Two of these hold a stop block between the side plates of a shoulder hinge, on each side of an arm-support suit. They also set the distance between the plates.

- The plates' inner faces are 25 mm apart. Each has a round seat, 8 mm across and 2 mm deep, for the end of this part.
- An M4 × 12 screw comes through each plate from outside. It passes 1.5 mm of metal before it reaches this part.
- The stop block is 24.8 mm wide and slides over this part with an 8 mm hole.
- When the arm is pushed hard against its stop, the more heavily loaded one takes 2.5 kN sideways, spread along the block.
- Used outdoors; the plates are aluminium.
- 1,200 a year.

The length follows from the seats: 25 mm plus twice 2 mm makes 29 mm. Its ends then stand on the floors of both seats, and the screws pull the plates against them. The diameter is 7.96 mm, which slips into the 8 mm seats and through the block with little play.

As a beam over about 27 mm, the post would see 2.5 kN × 27 / 8 = 8.4 Nm. Hollow as it is, that makes some 180 MPa. The thick block takes part of the bending, but I don't count on it, so the post is 7075.

Each screw reaches 10.5 mm in, and the M4 thread is 12 mm deep, so the screw clamps before it bottoms. The 3.3 mm tapping hole runs right through. It is a plain lathe job from bar, with 0.3 mm chamfers to start it in the seats, then anodised like the aluminium round it.

The part in build123d (millimetres):

```python
"""Post."""

from build123d import *

UP = (Align.CENTER, Align.CENTER, Align.MIN)
LEAD = 0.5  # lead-in chamfer
EDGE = 0.3  # broken edge
M4 = 4
M6 = 6
CORE = {M4: 3.3, M6: 5}
SEAT_PLAY = 0.04  # off the spigots that sit in bored seats
CHEEK_OUT = 16
CHEEK_T = 3.5
POST_D, POST_DEPTH, POST_TAP = 8, 2, 12
CHEEK_IN = CHEEK_OUT - CHEEK_T


def shaft(*steps, z=0.0, lead=LEAD):
    """Cylinders (diameter, length) stacked up from z, both ends chamfered."""
    with BuildPart() as part:
        for d, length in steps:
            with Locations((0, 0, z)):
                Cylinder(d / 2, length, align=UP)
            z += length
        rims = part.edges().filter_by(GeomType.CIRCLE).sort_by(Axis.Z)
        chamfer([rims[0], rims[-1]], lead)
    return part.part


def bore(d, z0, z1, lead=EDGE, mouths=(0, 1)):
    """What a hole from z0 up to z1 takes away, with a lead-in at its open ends."""
    r, low, high = d / 2, lead * (0 in mouths), lead * (1 in mouths)
    corners = [(0, z0), (r + low, z0), (r, z0 + low), (r, z1 - high), (r + high, z1), (0, z1)]
    with BuildPart() as part:
        with BuildSketch(Plane.XZ):
            Polygon(*dict.fromkeys(corners), align=None)
        revolve(axis=Axis.Z)
    return part.part


POST_L = 2 * (CHEEK_IN + POST_DEPTH)

with BuildPart() as part:
    add(shaft((POST_D - SEAT_PLAY, POST_L), z=-POST_L / 2, lead=EDGE))
    Cylinder(CORE[M4] / 2, POST_L, mode=Mode.SUBTRACT)
    with Locations(Rot(0, 0, 0), Rot(180, 0, 0)):
        add(bore(M4, POST_L / 2 - POST_TAP, POST_L / 2, mouths=(1,)), mode=Mode.SUBTRACT)

result = part.part
```
